A turning wafer table is cooled by water that rises inside its hollow stem and returns down the same stem. This part keeps the two streams apart. Lengths run down the stem's axis from the underside of the table's aluminium cover.
- Top: a reamed 7 mm hole through the 6 mm cover. The table's water channels start above it.
- A return hole beside it, 8 mm across and 13 mm off the axis, stays open.
- Stem: 34 mm across for its top 4 mm, which takes in the return hole, then a 14 mm bore, clear down to 524 mm.
- Bottom: the rotor of a rotary union takes the feed in an 8.1 mm bore, from 524 to 552 mm. Rotor, stem and table turn as one.
- The table must lift off the stem for service. The machine's head, raised on its hoist, leaves about 340 mm above the bare table; a crane can take the head off.
- Water: 4 l/min, 3 bar, 22 °C. The feed may lose 0.3 bar. A slight leak from feed to return does no harm.
- One per machine, 20 a year.

Feed and return share one 14 mm bore, so I run a tube down its middle. An outside of 8 mm fits the union's 8.1 bore and leaves π/4 × (14² − 8²) = 104 mm² for the return.

The tube's own bore is 5 mm. At 4 l/min the water runs at 3.4 m/s in it and loses about 0.03 × 538/5 × ½ × 1000 × 3.4² = 19 kPa. Its two ends add about 9, and 30 are allowed.

It is cut from drawn 304L tube, 8 × 1.5, as a 5 mm bore is not to be drilled 538 mm deep, and only its ends are turned. The wall of such tube can be 10% over, which leaves a 4.7 mm bore and loses 36 kPa, so the tube must take a 4.95 mm pin; it then loses 29 at most. It is passivated, as it has water on both sides. At the top a spigot, 7.05 mm over a fine knurl, is pressed into the 7 mm hole and ends flush with the cover's upper face. The 8 mm body forms a shoulder that stops it at the underside.

The lower end reaches 532 mm, so 8 mm of it stand in the union's bore, the upper 5 at full width. That end only slips in, with 0.05 mm all round, so the table lifts off with its tube. What leaks there joins the return.

Lifting it out takes 532 mm of height. The raised head leaves about 340, so the head must come off first.

The 14 mm bore lets the lower end stray 3 mm. Cut square, it could land on the rim of the union's bore when the table is put back, and hold the table 8 mm up. So I taper that end from 8 to 6 mm across over its last 3 mm. It then finds the bore from 1 mm off the axis, so once pressed in, the tube must hang true within 1 mm, and is bent straight if it doesn't. Nothing centres the table itself until its screws are in, so its weight is held and it is shifted sideways until the tube drops into the bore.

The model, in OpenSCAD:

```openscad
// Water feed tube.
// z = 0 is the underside of the table's cover, and z points up.
// The spigot's knurl is not drawn: its diameter here is the size over the knurl.

$fn = 96;

PALLET_TOP = 1206;
PALLET_T = 6;
TABLE_T = 12;
TABLE_COVER_T = 6;
CONDUCTOR_LOW = 670;
PRESSED = 0.05;

TABLE_TOP = PALLET_TOP - PALLET_T;
TABLE_LOW = TABLE_TOP - TABLE_T - TABLE_COVER_T;
FEED_SEAT = 7;
CONDUCTOR_L = TABLE_LOW - CONDUCTOR_LOW;
FEED_TUBE = [8, 5];
FEED_TAPER = [6, 3];  // the lower end's width at its tip, and the taper's length: it finds the union's bore

// Revolves an outline of [diameter, z] about z.
module turned(profile) {
    rotate_extrude()
        polygon([for (p = profile) [p[0] / 2, p[1]]]);
}

module water_feed_tube() {
    low = -CONDUCTOR_L - 20;
    d = FEED_TUBE[0];
    bore = FEED_TUBE[1];

    turned([
        [bore, low],
        [FEED_TAPER[0], low],
        [d, low + FEED_TAPER[1]],
        [d, 0],
        [FEED_SEAT + PRESSED, 0],
        [FEED_SEAT + PRESSED, TABLE_COVER_T - 0.8],
        [FEED_SEAT - 0.5, TABLE_COVER_T],
        [bore, TABLE_COVER_T]
    ]);
}

water_feed_tube();
```
